Two of these hold a power box in the rear bay of its host, 307.5 mm apart on the box's upper edge. That makes 4,000 a year.

Take the midpoint between two 3.3 mm holes in the box's front as datum. The holes lie 10 mm apart on a level line. The front is flat to 2 mm above them; there it bends away, and the box ends 5 mm above them. The host's M4 screw sits 17 mm above the datum, in the plane of the front, and may be 1.2 mm off to either side.

The worst load is a pull on the mains cord, which draws the box straight out and puts 134 N on one tab. Indoor use; the piece is visible.

This is a flat plate in bending. The moment peaks where it leaves the flat front, 15 mm below the screw. In 2 mm steel, 19 mm wide, that gives 134 x 15/(19 x 2²/6) = 159 MPa. A 1.2 mm sheet would see 2.8 times as much, about 440 MPa. Galvanised DX51D has no guaranteed yield, so the tab needs a pull test.

The slot is 7 x 5.2 mm, lying level. An M4 screw can move 1.5 mm to either side in it, which covers the 1.2 mm error.

The plate reaches 5 mm below the rivets and 22.5 mm above them, leaving 2.9 mm over the slot. Corners have 2 mm radii, because hands meet them. A two-station die pierces and then blanks it, which 4,000 a year justifies, and powder coat finishes it.

The model, in CadQuery:

```python
"""Mounting tab."""

import cadquery as cq

TAB_W = 19
TAB_R = 2
TAB_T = 2  # bears a pull on the cords
TAB_BELOW, TAB_ABOVE = 5, 22.5  # from the rivets
TAB_SLOT, TAB_SLOT_Z = (7, 5.2), 17
RIVET_PITCH = 10
RIVET_HOLE = 3.3

tab = (
    cq.Workplane("XY")
    .center(0, (TAB_ABOVE - TAB_BELOW) / 2)
    .rect(TAB_W, TAB_ABOVE + TAB_BELOW)
    .extrude(TAB_T)
    .edges("|Z")
    .fillet(TAB_R)
)
slot = cq.Workplane("XY").center(0, TAB_SLOT_Z).slot2D(*TAB_SLOT).extrude(TAB_T)
rivets = (
    cq.Workplane("XY")
    .pushPoints([(-RIVET_PITCH / 2, 0), (RIVET_PITCH / 2, 0)])
    .circle(RIVET_HOLE / 2)
    .extrude(TAB_T)
)

result = tab.cut(slot).cut(rivets)
```
